We need the tub that keeps a survey boat's batteries and boards dry in rain and splash. Datum: centre of its underside, x aft, y starboard.

It rests on two 20 mm rails at y ±200, with M5 nuts at x ±110. Inside lies a plate 286 x 420, with contents to 34 mm above the floor; taller leads rise into the lid. The screws to the rails pass through this plate, each sealed by an O-ring on the floor under a sealing washer. The lid presses a soft gasket, by 24 M4 screws into headed inserts of 6 mm body, in rows at x ±171 and y ±234.5, pitched 68.5 along x and 67 along y.

Wall fittings, 23 up. Aft: M13 at y ±175. Fore: M12 at y −185, −150, 100; M13 at 185. Starboard: M13 at x −120, −40; M12 at 10, 70; a 6.35 mm aerial socket at 130.

Neighbours leave 209 mm forward and 191 aft. Contents weigh about 2 kg. Two a year.

A one-piece tub has no seams to leak, and vacuum forming makes one over a simple plug. ASA stands sunlight. The 4 mm sheet thins to about 3.1.

Outside it is 356 x 484 and 47 high. A flat rim, 15 mm wide before its radius, carries the gasket and the 24 holes for the inserts. The walls draft 9° so that the tub leaves the plug. That still leaves a flat floor of about 298 x 426, within its 5 mm radius, for the 286 x 420 plate, and 44 mm of depth for contents of 34.

Four 5.5 mm holes in the floor meet the rail nuts. The wall holes are drilled square to the sloping walls, so each fitting's sealing ring lies flat: 12.2 mm for M12, 13.2 for M13, 6.5 for the aerial. All holes are drilled in a jig after forming.

CAD program (CadQuery, mm):

```python
"""Case."""

import math
import cadquery as cq

AFT = (1, 0, 0)
FORE = (-1, 0, 0)
STARBOARD = (0, 1, 0)
SIDES = (-1, 1)
CLEAR = {3: 3.4, 4: 4.5, 5: 5.5}
GLAND_HOLE = 12.2
RAIL_Y = 200
CASE_L = 356
CASE_W = 484
CASE_H = 47
CASE_RIM = 15
CASE_DRAFT = 9
CASE_R = 10
CASE_T = 3.1
LID_INSERT_D = 6
LID_PITCH = (68.5, 67)  # close enough to keep the foam squeezed between the screws
LID_SCREWS = [(i * LID_PITCH[0] / 2, j * LID_PITCH[1] / 2) for i in range(-5, 6, 2) for j in range(-7, 8, 2) if abs(i) == 5 or abs(j) == 7]
CASE_SCREWS = [(i * 110, j * RAIL_Y) for i in SIDES for j in SIDES]
PORT_Z = 23
SOCKET_Y = 175
SOCKET_HOLE = 13.2
CASE_GLANDS = [(FORE, -185), (FORE, -150), (FORE, 100)]  # wall, place along it
MAST_PORTS = [(FORE, 185), (STARBOARD, -120)]  # two M13 sockets: wall, place along it
CHARGE_X, VENT_X = -40, 70  # charging socket and breather in the starboard wall
SWITCH_X, AERIAL_X, AERIAL_HOLE = 10, 130, 6.5  # main switch


def case_wall(way, along):
    """A place on the outside of a drafted wall, with z along its normal and y up the wall."""
    draft = math.radians(CASE_DRAFT)
    out = (CASE_L if way[0] else CASE_W) / 2 - CASE_RIM - (CASE_H - CASE_T - PORT_Z) * math.tan(draft)
    point = (way[0] * out, along, PORT_Z) if way[0] else (along, way[1] * out, PORT_Z)
    return cq.Plane(
        origin=point,
        xDir=(-way[1], way[0], 0),
        normal=(way[0] * math.cos(draft), way[1] * math.cos(draft), -math.sin(draft)),
    )


CASE_SOCKETS = [*((AFT, side * SOCKET_Y) for side in SIDES), *MAST_PORTS, (STARBOARD, CHARGE_X)]
CASE_PORTS = [*((case_wall(*gland), GLAND_HOLE) for gland in CASE_GLANDS), *((case_wall(*socket), SOCKET_HOLE) for socket in CASE_SOCKETS),
              *((case_wall(STARBOARD, x), GLAND_HOLE) for x in (SWITCH_X, VENT_X)), (case_wall(STARBOARD, AERIAL_X), AERIAL_HOLE)]


def drafted_growth(skin, draft):
    """How far a skin moves the foot of a drafted wall outward."""
    return skin * math.tan(math.radians(45 - draft / 2))


def case_form(skin=0.0):
    """The inside of the case on a plate, or its outside if it has a skin."""
    inset, rim = CASE_RIM + drafted_growth(CASE_T - skin, CASE_DRAFT), CASE_H - skin
    outline = cq.Sketch().rect(CASE_L - 2 * inset, CASE_W - 2 * inset).vertices().fillet(34 - inset)
    plate = cq.Workplane("XY", origin=(0, 0, rim)).box(CASE_L + 40, CASE_W + 40, 20, centered=(True, True, False))
    return (
        cq.Workplane(cq.Plane(origin=(0, 0, rim), xDir=(1, 0, 0), normal=(0, 0, -1)))
        .placeSketch(outline)
        .extrude(CASE_H - CASE_T, taper=CASE_DRAFT)
        .faces("<Z")
        .edges()
        .fillet(5 + skin)
        .union(plate)
        .edges(cq.selectors.BoxSelector((-CASE_L / 2, -CASE_W / 2, rim - 0.5), (CASE_L / 2, CASE_W / 2, rim + 0.5)))
        .fillet(2.5 if skin else 4.5)
    )


blank = cq.Workplane("XY").box(CASE_L, CASE_W, CASE_H, centered=(True, True, False)).edges("|Z").fillet(CASE_R)
case = (
    case_form(CASE_T)
    .cut(case_form())
    .intersect(blank)
    .cut(cq.Workplane("XY").pushPoints(LID_SCREWS).circle(LID_INSERT_D / 2).extrude(CASE_H + 1))
    .cut(cq.Workplane("XY", origin=(0, 0, -1)).pushPoints(CASE_SCREWS).circle(CLEAR[5] / 2).extrude(CASE_H + 2))
)
for place, d in CASE_PORTS:
    case = case.cut(cq.Workplane(place).circle(d / 2).extrude(-2 * CASE_T))

result = case
```
